The head of a moving stage light needs a front piece that closes its two covers, carries the lens and keeps stray light in. All distances are along the beam from the tilt axis.

The covers end at 72.2 mm at their two seams, and fall back to 71.6 mm midway between these, in a round rim of 51.5 mm outer radius, with a wall of 2.3 mm. Two metal plates inside offer M3 threads in faces at 64 mm, at 12.5 mm either side of the centre line and 37.5 mm from it the other way, four in all. A lens cell with an M68 x 1 outside thread, 8 mm long, sits at 63 to 71 mm and is screwed 2.5 mm in or out from the front. The lens's crown is at 81.5 mm at mid-focus.

The head swings close to the yoke, so stay within 97 mm of the tilt axis. The ring is seen by the audience and gets warm. 3,000 a year.

One moulding can be cover, light trap and lens mount. I choose flame-retardant PC-ABS with walls of about 2.3 mm. The walls round the screw recesses are 1.7 mm thick and the spigot 1.2 mm, and the skirt thickens to 4.1 mm where the spigot joins it. The skirt may sink there, in the audience's view; a fine texture in the mould hides slight sink.

A skirt continues the covers' 51.5 mm radius and curves in to 47.8 mm at the front, 82.7 mm from the axis. That corner swings at about 95 mm. The front edge stands 1.2 mm ahead of the lens at mid-focus; with the cell fully out the crown is 1.3 mm proud, which I accept.

Behind the skirt a spigot of 48.6 mm radius reaches 2.1 to 2.7 mm into the covers and blocks the light.

Inside, a funnel leads back to a collar from 64 to 72 mm. Its M68 x 1 thread would be an undercut for a straight-pull mould, so the collar is moulded small, then bored and threaded on a lathe. Four recessed bosses seat on the plates, with their screws reached from the front.

The model, in CadQuery:

```python
"""Front ring."""

import cadquery as cq

WALL = 2.3
M3_FREE = 3.4
RING_Z, FRONT_Z, RING_R, FRONT_R = 72.3, 82.7, 51.5, 47.8
SPIGOT_R, SPIGOT_Z = 48.6, 69.5  # the ring reaches into the covers and shuts the light in
CELL_D = 68
COLLAR_Z, COLLAR_TOP, RING_SCREW = 64, 72, (12.5, 37.5)


def corners(x, y):
    return [(-x, -y), (x, -y), (x, y), (-x, y)]


def turned(*profile):
    """A profile of (radius, z), revolved."""
    return cq.Workplane("XZ").polyline(profile).close().revolve(360, (0, 0, 0), (0, 1, 0))


def screw_cones(r_bottom, r_top, height, z):
    """A cone standing at each ring screw."""
    cones = [cq.Solid.makeCone(r_bottom, r_top, height, cq.Vector(x, y, z)) for x, y in corners(*RING_SCREW)]
    return cq.Workplane(obj=cq.Compound.makeCompound(cones))


def ring_section(bore):
    """Skirt, face, funnel, the lens cell's collar and the spigot."""
    collar = CELL_D / 2 + WALL
    outline = (
        cq.Workplane("XY")
        .moveTo(RING_R, RING_Z)
        .lineTo(RING_R - 0.03, RING_Z + 1.2)
        .threePointArc(((RING_R + FRONT_R) / 2 + 0.4, (RING_Z + FRONT_Z) / 2), (FRONT_R, FRONT_Z))
        .lineTo(42, FRONT_Z)
        .lineTo(CELL_D / 2 + 0.2, COLLAR_TOP)
        .lineTo(bore[1], COLLAR_TOP)
        .lineTo(bore[0], COLLAR_Z)
        .lineTo(collar, COLLAR_Z)
        .lineTo(collar + 0.2, COLLAR_TOP - 0.8)
        .lineTo(43, FRONT_Z - WALL)
        .lineTo(FRONT_R - 1.6, FRONT_Z - WALL)
        .lineTo(SPIGOT_R - 1.3, RING_Z + 4)
        .lineTo(SPIGOT_R - 1.2, SPIGOT_Z)
        .lineTo(SPIGOT_R - 0.05, SPIGOT_Z)
        .lineTo(SPIGOT_R, RING_Z)
        .close()
    )
    return cq.Sketch().face(outline.val()).vertices(">Y").fillet(1.5).reset()


bore = (CELL_D / 2, CELL_D / 2)

bosses = screw_cones(4.8, 5.1, 18, COLLAR_Z).intersect(
    turned((CELL_D / 2 + 1, COLLAR_Z), (50, COLLAR_Z), (46, FRONT_Z - 1), (42.5, FRONT_Z - 1), (CELL_D / 2 + 1, COLLAR_TOP))
)

screw_holes = (
    cq.Workplane("XY", origin=(0, 0, COLLAR_Z + WALL))
    .pushPoints(corners(*RING_SCREW))
    .circle(M3_FREE / 2)
    .extrude(3 * WALL / 2, both=True)
)

ring = (
    cq.Workplane("XZ")
    .placeSketch(ring_section(bore))
    .revolve(360, (0, 0, 0), (0, 1, 0))
    .union(bosses)
    .cut(screw_cones(3.1, 3.4, 18, COLLAR_Z + WALL))
    .cut(screw_holes)
)

result = ring
```
